This is the front half of the case for one deck of a 125 A, 690 V three-pole switch; we need 40,000 a year. Measure x from the middle pole, y from mid-height and z forward from the terminals' seat. Six copper terminals, 3.5 mm thick, 24 wide inside and 20 outside, leave top and bottom at 36 mm pitch, each held by two M4 x 12 screws from behind, which are live, at y ±35.5, x -3.5 and +6.5 from its pole. Behind them a slider 16 mm high runs 14 mm along x, its spine at z -9.8 to -17.8 and its cages reaching z 9.15. Two 1 mm arc plates stand at each break, x -2 and +1 from the pole, y 14.5 to 25, z -12.75 to 9.25. A cover closes at z -3.5, with its floor at z -19, pads behind the arc plates, and M4 screws at (-16.5, ±34). M4 ties pass at x -56.5 and 65.5, y ±32.5. The drive goes in from the front at the right end, and reaches out beyond it. Arcs burn inside.

Arcs burn against these walls, so I want a thermoset: BMC, compression moulded. It takes no good threads or snaps, so each M4 screw of the terminals and the cover gets a nut in a hexagon pocket, 7.25 mm across flats at its mouth. The seat lies 7.2 mm below the face, which leaves a 3.2 mm nut sunk by 4 mm, and the end of a terminal's screw by 3.5 mm, out of a finger's easy reach.

Barriers 2.8 mm thick at the root and 2.2 mm at the rear part the poles and run back to the cover's floor, with a gap only where the slider's spine passes. Two ribs stand 0.15 mm off the slider's flanks and keep it from rolling. The arc plates slide down grooves in a wall that also shields each terminal's root from the arc, and the cover's pads shut them in, so they need no fixing of their own.

The ties pass through moulded columns, which insulate them from the terminals beside them. The right end stays open for the drive. Deep walls have 0.6 degrees of draft.

The part in CadQuery (millimetres):

```python
"""Housing."""

from math import cos, radians, sin, tan
import cadquery as cq

DRAFT = 0.6  # on the mouldings' deep walls
SLOPE = tan(radians(DRAFT))
PLAY = 0.3
M4_CLEAR = 4.5
DECK_LENGTH = 141
DECK_HEIGHT = 86
DECK_MID = 4.5
DECK_LEFT, DECK_RIGHT = DECK_MID - DECK_LENGTH / 2, DECK_MID + DECK_LENGTH / 2
RIM, EAR_FLOOR, FACE, SEAM, BACK = 24.5, 16, 12, -3.5, -22
FACE_LENGTH, EAR_WALL, WALL, END_WALL = 106, 2.5, 3, 2
FLOOR, LID = 9.3, BACK + WALL  # inner faces of housing and cover
ROOM = 39.3  # half the height inside the housing
POLE_PITCH = 36
POLES = (-POLE_PITCH, 0, POLE_PITCH)
BARRIER, BARRIER_AT = 2.8, 17.8  # ribs to the right of each pole
BARRIERS = [c + BARRIER_AT for c in (-2 * POLE_PITCH, *POLES)]
BAY = BARRIERS[-1] + BARRIER / 2  # the drive's bay begins here
TIE_X, TIE_Y, COLUMN = 61, 32.5, 9
LEFT_TIES = [(DECK_MID - TIE_X, s * TIE_Y) for s in (1, -1)]
RIGHT_TIES = [(DECK_MID + TIE_X, s * TIE_Y) for s in (1, -1)]
SPARE_HOLE = (-61.5, 0)
SHIELD_SLOT, SHIELD_LENGTH, SHIELD_Y = 1.5, 13, 34
COVER_SCREWS = [(-16.5, 34), (-16.5, -34)]
NUT_POCKET, NUT_SEAT = 7.25, 4.8
TERMINAL_W = 20
TERMINAL_T = 3.5
SCREW_Y, SCREW_X = 35.5, (-3.5, 6.5)
TERMINAL_SCREWS = [(c + x, s * SCREW_Y) for c in POLES for s in (1, -1) for x in SCREW_X]
ROOT_Y = 28
ROOT_R = 4
TONGUE_RIGHT = -5
CONTACT_Z = -TERMINAL_T / 2
FLOAT = 0.15
SLIDER_HALF = 8
SPINE_FRONT = -9.8
ARC_T, ARC_PITCH, ARC_HALF, ARC_LOW, ARC_HIGH, ARC_GROOVE = 1, 3, 11, 14.5, 25, 1.5
CHUTE_X = TONGUE_RIGHT + 1.5 * ARC_PITCH
CHUTE_W = 8.4
CHUTE_BACK = CONTACT_Z - ARC_HALF
CHUTES = [(c + CHUTE_X, s) for c in POLES for s in (1, -1)]
ARC_PLATES = [(x + k * ARC_PITCH / 2, s) for x, s in CHUTES for k in (-1, 1)]


def outline(*corners):
    """A polygon; a corner (x, y, r) is rounded."""
    clockwise = sum(a[0] * b[1] - a[1] * b[0] for a, b in zip(corners, corners[1:] + corners[:1])) < 0
    points = [c[:2] for c in (reversed(corners) if clockwise else corners)]
    shape = cq.Sketch().polygon([*points, points[0]])
    for x, y, r in (c for c in corners if len(c) == 3):
        shape = shape.vertices(cq.selectors.NearestToPointSelector((x, y, 0))).fillet(r).reset()
    return shape


def span(x0, x1, y0, y1, r=0):
    """A rectangle between two corners."""
    return outline(*[(x, y, r) if r else (x, y) for x, y in ((x0, y0), (x1, y0), (x1, y1), (x0, y1))])


def drafted(z0, z1, *sketches):
    """Extrudes the sketches from z0 to z1; they narrow by the mould's draft on the way."""
    solid = cq.Workplane("XY").placeSketch(*sketches).extrude(abs(z1 - z0), taper=DRAFT)
    return (solid if z1 > z0 else solid.mirror("XY")).translate((0, 0, z0))


def both(points):
    """A half outline and its mirror image below the x axis."""
    return [*points, *[(x, -y, *r) for x, y, *r in reversed(points)]]


half, ear = DECK_HEIGHT / 2, FACE_LENGTH / 2 + EAR_WALL
housing = drafted(SEAM, RIM, span(DECK_LEFT, DECK_RIGHT, -half, half, 1.2))

# the face lies sunk between two ears, which are open at the ends
housing = housing.cut(drafted(
    RIM, FACE, span(DECK_MID - FACE_LENGTH / 2, DECK_MID + FACE_LENGTH / 2, -DECK_HEIGHT, DECK_HEIGHT)))

# slots at the ears' feet take clip-on terminal shields
slots = [(DECK_MID + k * (FACE_LENGTH - SHIELD_SLOT) / 2, s * SHIELD_Y) for k in (-1, 1) for s in (-1, 1)]
housing = housing.cut(drafted(RIM, FACE - 1, cq.Sketch().push(slots).rect(SHIELD_SLOT, SHIELD_LENGTH)))

housing = housing.cut(drafted(
    RIM, EAR_FLOOR,
    span(DECK_LEFT - 5, DECK_MID - ear, WALL - half, half - WALL, 0.6),
    span(DECK_MID + ear, DECK_RIGHT + 5, WALL - half, half - WALL, 0.6)))

# the right ear is 0.3 lower, so the piece in front of it clamps the drive's plate on the ear's floor first
housing = housing.cut(
    cq.Workplane("XY", origin=(0, 0, RIM))
    .placeSketch(span(DECK_MID, DECK_RIGHT, -half, half))
    .extrude(-PLAY))

# contact room
housing = housing.cut(drafted(SEAM, FLOOR, span(DECK_LEFT + END_WALL, DECK_RIGHT + 5, -ROOM, ROOM, 1)))

# terminal seats
housing = housing.union(drafted(
    FLOOR, 0, *[span(BARRIERS[0], BARRIERS[-1], s * (ROOT_Y - 0.5), s * (ROOM + 1)) for s in (1, -1)]))

# barriers and screw columns reach the cover's floor
x, y = RIGHT_TIES[0]
columns = (
    outline(*both([(BAY, y - COLUMN / 2), (x + COLUMN / 2, y - COLUMN / 2, COLUMN / 2),
                   (x + COLUMN / 2, ROOM + 0.6), (BAY - BARRIER, ROOM + 0.6)]))
    .push([(b, 0) for b in BARRIERS[:-1]])
    .rect(BARRIER, 2 * ROOM + 1.2)
    .reset()
    .push([*LEFT_TIES, *COVER_SCREWS])
    .circle(COLUMN / 2 - 0.1)
    .reset()
    .clean()
)
housing = housing.union(drafted(FLOOR, LID, columns))

# the drive goes in through the right ear's floor
housing = housing.cut(drafted(
    FLOOR, EAR_FLOOR,
    outline(*both([(DECK_MID + ear + 0.1, y - COLUMN / 2), (x + COLUMN / 2, y - COLUMN / 2, COLUMN / 2),
                   (x + COLUMN / 2, ROOM - 0.5), (DECK_RIGHT + 5, ROOM - 0.5)]))))

# the slider's way
housing = housing.cut(drafted(
    LID, SPINE_FRONT + 0.2, span(POLES[0], BAY + 1, -SLIDER_HALF - PLAY, SLIDER_HALF + PLAY)))

# a wall shields each terminal's root from the arc
walls = []
for x, s in CHUTES:
    left, right, barrier = x - CHUTE_W / 2, x + CHUTE_W / 2, x - CHUTE_X + BARRIER_AT
    low, bed, high = s * (ARC_HIGH - ARC_GROOVE), s * (ARC_HIGH + 0.1), s * (ROOT_Y - PLAY)
    walls.append(outline((left, low), (left, high, ROOT_R - PLAY), (barrier, high), (barrier, bed),
                         (right, bed), (right, low)))
housing = housing.union(drafted(FLOOR, CHUTE_BACK, *walls))

# two ribs keep the slider from rolling; pads for the arc plates
ribs = [span(BARRIERS[0], BARRIERS[-1], s * (SLIDER_HALF + FLOAT), s * (SLIDER_HALF + 2.5)) for s in (1, -1)]
pads = [span(x - CHUTE_W / 2, x + CHUTE_W / 2, s * (SLIDER_HALF + 1), s * (ARC_HIGH - ARC_GROOVE + 0.2))
        for x, s in CHUTES]
for sketches in (ribs, pads):
    housing = housing.union(cq.Workplane("XY", origin=(0, 0, FLOOR)).placeSketch(*sketches).extrude(-2.5))

# the arc plates slide down grooves of the wall into slots of the pads
play = 0.2 + 2 * SLOPE * (FLOOR - CHUTE_BACK)
housing = housing.cut(drafted(
    CHUTE_BACK, FLOOR,
    cq.Sketch()
    .push([(x, s * (ARC_LOW + ARC_HIGH) / 2) for x, s in ARC_PLATES])
    .rect(ARC_T + play, ARC_HIGH - ARC_LOW + play)))

# terminal slots
housing = housing.cut(drafted(
    SEAM, 0, cq.Sketch().push([(c, s * half) for c in POLES for s in (1, -1)]).rect(TERMINAL_W + 0.4, 10)))

# nut pockets
nut_r = NUT_POCKET / 2 / cos(radians(30))
housing = housing.cut(drafted(
    FACE, NUT_SEAT,
    *[outline(*[(x + nut_r * cos(radians(a)), y + nut_r * sin(radians(a))) for a in range(30, 390, 60)])
      for x, y in (*TERMINAL_SCREWS, *COVER_SCREWS)]))

housing = housing.cut(drafted(0, NUT_SEAT, cq.Sketch().push(TERMINAL_SCREWS).circle(M4_CLEAR / 2)))
housing = housing.cut(drafted(
    LID, EAR_FLOOR, cq.Sketch().push([*LEFT_TIES, *RIGHT_TIES, *COVER_SCREWS]).circle(M4_CLEAR / 2 + 0.3)))
housing = housing.cut(drafted(FLOOR, EAR_FLOOR, cq.Sketch().push([SPARE_HOLE]).circle(M4_CLEAR / 2)))

result = housing
```
